The large rear cover of a driverless forklift, 120 a year. It hides the drive bay and comes off for service. x from the centreline, y from the bumper, z from the floor, in mm.

- Lies on two corner panels, whose faces follow an arc of radius 1925 about (0, 1960). Their inner edges stand at x ±368.
- Covers z 425 to the roof. There it meets a hood at y 190, whose crown runs through (±500, z 1413) and peaks at z 1440.
- Two M6 screws at x ±290, z 480, into seats on radius 1939.
- A 22 mm cam lock at x 0, z 1222. Its catch is at y 33, and the cam sits 33 behind the lock's face.
- Nothing, not even the lock, beyond radius 1970, the arc of the bumper's lip.
- Light enough for one person, and stiff enough not to drum.
- No budget for a steel mould.

A curved skin about a metre high, at 120 a year and without a steel mould, points to vacuum forming. I use 5 mm ABS, trimmed on a router. Folded steel would be heavier and couldn't follow the crown.

The border lies on the panels, with its outside at radius 1930. The field inside it stands 14 mm proud, which puts the screw faces at 1944, one wall over their seats. A second field, 16 mm higher, brings the lock's face to y 0, as the catch needs.

These steps also stiffen the skin, as do two recesses 15 mm deep and a shallower one near the foot. Their sides slope, the crown has 3 degrees of draft, and the steps have 12 mm radii, so the sheet draws evenly and leaves the mould. The cover is narrow at the foot, ±378 mm, and widens to ±578 above z 915.

The model, in build123d:

```python
"""Rear cover."""

import functools
import math
from build123d import *

LOAD_AXLE_Y = 1960  # the rear is an arc about this axle
SIDES = (-1, 1)
UP = (Align.CENTER, Align.CENTER, Align.MIN)
PASS = {3: 3.4, 4: 4.5, 5: 5.5, 6: 6.6, 8: 9, 10: 11, 12: 13.5, 16: 17.5, 20: 22}  # ISO 273 clearance holes


def front(y=0):
    """Sketch plane (x, z) whose normal points to the rear."""
    return Plane.XZ.offset(-y)


def level(z=0):
    return Plane.XY.offset(z)


def facing(point, normal):
    """The place whose z axis points along the normal."""
    return Plane(point, z_dir=normal).location


def outline(*corners):
    """A closed outline through (u, v), or (u, v, size): a corner radius, or a chamfer if the size is negative."""
    with BuildSketch() as sketch:
        Polygon(*[c[:2] for c in corners], align=None)
        for u, v, size in (c for c in corners if len(c) == 3 and c[2]):
            (fillet if size > 0 else chamfer)(sketch.vertices().sort_by_distance((u, v, 0))[0], abs(size))
    face = sketch.sketch.face()
    return face if face.normal_at().Z > 0 else -face


def both_ways(*half):
    """An outline that is symmetric about u = 0, from its right half."""
    return outline(*half, *[(-c[0], *c[1:]) for c in reversed(half) if c[0]])


def oblong(u0, u1, v0, v1, radius=0):
    return outline((u0, v0, radius), (u1, v0, radius), (u1, v1, radius), (u0, v1, radius))


def slot(centre, length, width, angle=0):
    with BuildSketch() as sketch:
        with Locations(centre):
            SlotOverall(length, width, rotation=angle)
    return sketch.sketch.face()


def pair(u, centre=0):
    return (centre - u, centre + u)


def spun(*section):
    """A solid of revolution about z, from the (radius, z) corners of its section."""
    return Solid.revolve(Plane.XZ * outline(*section), 360, Axis.Z)


def copies(shape, places):
    return [shape.moved(place) for place in places]


def drilled(places, diameter, depth):
    """Holes that go into the work from each place, against its z axis, and end in the drill's point."""
    return copies(spun((0, 0), (diameter / 2, 0), (diameter / 2, -depth), (0, -depth - 0.3 * diameter)), places)


def creases(solid, outside, keep):
    """The sharp outside or inside edges of a solid whose middles pass the test."""
    beside = {}
    for face in solid.faces():
        for edge in face.edges():
            beside.setdefault(edge, []).append((face, edge))
    found = []
    for (one, edge), (other, _) in (faces for faces in beside.values() if len(faces) == 2 and keep(faces[0][1] @ 0.5)):
        turn = one.normal_at(edge @ 0.5).cross(other.normal_at(edge @ 0.5)).dot(edge % 0.5)
        if abs(turn) > 0.15 and (turn > 0) == outside:
            found.append(edge)
    return found


PANEL_R = 1925  # black panels, about the load axle
PANEL_TOP = 1340
COVER_SKIN = 5
DRAFT = 3
COVER_R = PANEL_R + COVER_SKIN  # border of the orange cover, which lies on the panels
COVER_HALF, COVER_WAIST, COVER_Z = 578, 378, 425
COVER_FLARE = (770, 915)  # heights between which it widens
COVER_TOP, COVER_EDGE = 1440, 36
SHOULDER, SHOULDER_SLOPE, SHOULDER_R = (500, 1413), 40, 150  # where the crown turns down to the panels
COVER_END = 190  # seam to the hood
BORDER, FACE_RISE, BEVEL, BLEND = 14, 14, 20, 12
HATCH_HALF, HATCH_Z, HATCH_RISE = 365, (1020, 1346, 1372), 16  # foot, shoulders and crown of the raised field round the lock
HATCH_CHIN = 100  # its lower bevel is this much wider than the others
SLOT_HALF, SLOT_HIGH, SLOT_DEEP, SLOT_Z = 286, 128, 15, (795, 645)
RIB_HALF, RIB_HIGH, RIB_DEEP, RIB_Z = 245, 54, 9, 488
COVER_SCREW = (290, 480)
LOCK_Z, LOCK_D = 1222, 22.5


def rear_y(x, radius):
    """How far forward an arc about the load axle lies at x."""
    return LOAD_AXLE_Y - math.sqrt(radius**2 - x**2)


def on_rear(x, z, radius):
    """The place on such an arc, its z axis pointing out of the truck."""
    return facing((x, rear_y(x, radius), z), (x, rear_y(x, radius) - LOAD_AXLE_Y, 0))


def drum(radius):
    return Pos(0, LOAD_AXLE_Y, 0) * Cylinder(radius, 1600, align=UP, mode=Mode.PRIVATE)


def arc_rim(solid, radius):
    """The edges round the face of a solid that lies on that arc."""
    gap = lambda face: abs(math.hypot(face.position_at(0.5, 0.5).X, face.position_at(0.5, 0.5).Y - LOAD_AXLE_Y) - radius)
    return min(solid.faces().filter_by(GeomType.CYLINDER), key=gap).outer_wire().edges()


def bevelled(shape, radius, bevel, raised=True, top=None):
    """A pad whose face lies on that arc, or the punch of a recess whose floor does; its sides slope out to the outline."""
    way, over = 1 if raised else -1, 2

    def wrapped(face, depth, y=None):
        lay = lambda p: (p.X, rear_y(p.X, radius - way * depth) if y is None else y, p.Y)
        slope = lambda p, t: Vector(t.X, t.X * p.X / (LOAD_AXLE_Y - lay(p)[1]) * (y is None), t.Y)
        edges = face.outer_wire().order_edges()
        first = min(range(len(edges)), key=lambda k: (edges[k] @ 0.5 - face.center()).normalized().Y)
        ts = [k / 12 for k in range(13)]
        return Wire([Edge.make_spline([lay(e @ t) for t in ts], [slope(e @ t, e % t) * e.length for t in (0, 1)], parameters=ts, scale=False)
                     for e in edges[first:] + edges[:first]])

    small, ends = inset(top or shape, bevel + over), (-40, COVER_END - 10)[::way]
    block = Solid.make_loft([wrapped(small, 0, ends[0]), wrapped(small, -over), wrapped(shape, bevel), wrapped(shape, 0, ends[1])], ruled=True)
    return (block & drum(radius) if raised else block - drum(radius)).solid()


def crown(half, foot, wall=0):
    """The orange top as seen from the rear, carried on to that half width and down to that foot."""
    x, z = SHOULDER
    low = z - (half - x) * math.tan(math.radians(SHOULDER_SLOPE))
    with BuildSketch() as sketch:
        with BuildLine():
            ThreePointArc((x, z), (0, COVER_TOP), (-x, z))
            Polyline((-x, z), (-half, low), (-half, foot), (half, foot), (half, low), (x, z))
        make_face()
        fillet(sketch.vertices().group_by(Axis.Y)[-1], SHOULDER_R)
        fillet([v for v in sketch.vertices() if abs(v.Y - low) < 0.01], 2 * COVER_EDGE)
    return inset(sketch.sketch.face(), wall)


def inset(shape, wall):
    face = Face(shape.outer_wire().offset_2d(-wall, Kind.INTERSECTION)) if wall else shape
    return face if face.normal_at().Z > 0 else -face


@functools.cache
def cover_body(wall=0):
    """The orange rear cover as one solid; with a wall, the room inside it."""
    face_r, half, waist, foot = COVER_R + FACE_RISE - wall, COVER_HALF - BORDER, COVER_WAIST - BORDER, COVER_Z - 40
    less, narrow = wall * math.tan(math.pi / 8), 1 - 0.65 * wall / COVER_R  # keep the wall even in the bevels, also where the arc turns away
    corners = [(waist + 6, COVER_Z + 4, 40), (waist + 6, COVER_FLARE[0] + 4, 90), (half + 4, COVER_FLARE[1] + 2, 60), (half + 4, PANEL_TOP - 60, 60),
               (SHOULDER[0] - 25, SHOULDER[1] - 54, 120), (0, COVER_TOP - 44, 2500)]
    field = both_ways(*[(narrow * x, z, r) for x, z, r in corners])
    hatch, hatch_top = (both_ways((narrow * HATCH_HALF, HATCH_Z[0] + chin - 0.75 * less, corner), (narrow * HATCH_HALF, HATCH_Z[1], 55), (0, HATCH_Z[2], 2500))
                        for chin, corner in ((0, 110), (HATCH_CHIN, 70)))
    dents = [(oblong(*pair(narrow * SLOT_HALF), *pair(SLOT_HIGH / 2, z), 55), face_r - SLOT_DEEP, BEVEL) for z in SLOT_Z]
    dents.append((slot((0, RIB_Z), 2 * narrow * RIB_HALF, RIB_HIGH), face_r - RIB_DEEP, 12))
    with BuildPart() as cover:
        with BuildSketch(front(COVER_END + 30)):
            add(crown(COVER_HALF + 70, 0, wall))
        extrude(amount=COVER_END + 50, taper=DRAFT)
        split(bisect_by=level(foot))
        add(drum(COVER_R - wall), mode=Mode.INTERSECT)
        fillet(arc_rim(cover.part, COVER_R - wall).filter_by(lambda e: (e @ 0.5).Z > COVER_Z), COVER_EDGE - wall)
        add([bevelled(inset(field, less), face_r, BEVEL), bevelled(inset(hatch, less), face_r + HATCH_RISE, BEVEL + 8, top=inset(hatch_top, less))])
        add([bevelled(inset(shape, -less), radius, bevel, False) for shape, radius, bevel in dents], mode=Mode.SUBTRACT)
        for outside in (True, False):
            fillet(creases(cover.part, outside, lambda p: p.Z > foot + 20 and p.Y < COVER_END), BLEND - wall if outside else BLEND + wall)
    return cover.part.solid()


def skin_of(body, room, open_toward):
    """The wall between a body and the room in it, which are both cut off flat toward those directions."""
    lid = lambda solid, way: solid.faces().sort_by(Axis((0, 0, 0), way))[-1]
    lids = [(lid(body, way), lid(room, way)) for way in open_toward]
    walls = [face for solid, gone in zip((body, room), zip(*lids)) for face in solid.faces() if face not in gone]
    return Solid(Shell(walls + [rim for outer, inner in lids for rim in (outer - inner).faces()]))


def cover_outline():
    """The line to which the cover is trimmed."""
    return both_ways((COVER_WAIST, COVER_Z, 20), (COVER_WAIST, COVER_FLARE[0], 80), (COVER_HALF, COVER_FLARE[1], 60), (COVER_HALF, COVER_TOP + 20))


def cover_holes():
    face_r = COVER_R + FACE_RISE
    return [on_rear(side * COVER_SCREW[0], COVER_SCREW[1], face_r) for side in SIDES], on_rear(0, LOCK_Z, face_r + HATCH_RISE)


screws, lock = cover_holes()
with BuildPart() as cover:
    add(skin_of(cover_body(), cover_body(COVER_SKIN), [(0, 1, 0), (0, 0, -1)]))
    with BuildSketch(front(COVER_END)):
        add(cover_outline())
    extrude(amount=COVER_END + 20, mode=Mode.INTERSECT)
    add(drilled([p * Pos(0, 0, 2) for p in screws], PASS[6], 12) + drilled([lock * Pos(0, 0, 2)], LOCK_D, 12), mode=Mode.SUBTRACT)

result = cover.part
```
